This part ends the lifting ram of a carton-stacking gantry, a 100 mm square steel tube with a 5 mm wall. Measured from the ram's axis, a 160 mm square tool flange is fixed below it by four M10 screws on a 130 mm square, which reach 16 mm in, and is located by two 8 mm pins. An air hose of 10 mm and a signal lead of 6 mm come down the tube and must pass. At the upper end of travel two 40 mm buffers, 107.5 mm either side of the axis and 80 mm in front of it, stop the ram on this part with up to 4 kN each. The flange carries 100 kg and must always go on the same way round. Forty a year.

One plate can close the tube, carry the flange and meet the buffers. The buffers set its outline: they reach 127.5 mm sideways and 100 mm forward, so the plate measures 280 × 200 mm.

It is plasma-cut from 25 mm S235 and welded to the ram. Welding pulls it out of square, so it is faced afterwards to 19.5 mm, square to the ram's guides. That thickness also holds the 16 mm of screw. A buffer pushes about 65 mm outside the tube's corner; over a 100 mm width, 4,000 × 65 / 6,340 gives about 41 MPa.

The M10 threads and pin holes are made after facing. The 8 mm pins are pressed in at (−68, 0) and (36, 68), an uneven pattern that lets the flange on in one position only. A 40 mm hole on the axis passes hose and lead.

CAD program (CadQuery, mm):

```python
"""Ram foot."""

import cadquery as cq

DOWEL_TIGHT = 7.98  # ISO 2338, the reamed hole that it is pressed into
GROUND_T = 19.5
RAM_WAY = 40
RAM_FOOT_W, RAM_FOOT_L, RAM_FOOT_R = 280, 200, 10
TOOL_FLANGE_SCREWS = 130
TOOL_FLANGE_DOWELS = [(-68, 0), (36, 68)]

plate = (
    cq.Workplane("XY")
    .box(RAM_FOOT_W, RAM_FOOT_L, GROUND_T, centered=(True, True, False))
    .edges("|Z")
    .fillet(RAM_FOOT_R)
    .faces(">Z")
    .workplane(origin=(0, 0, 0))
    .hole(RAM_WAY)
    .rarray(TOOL_FLANGE_SCREWS, TOOL_FLANGE_SCREWS, 2, 2)
    .hole(10)
    .pushPoints(TOOL_FLANGE_DOWELS)
    .hole(DOWEL_TIGHT)
)

result = plate
```
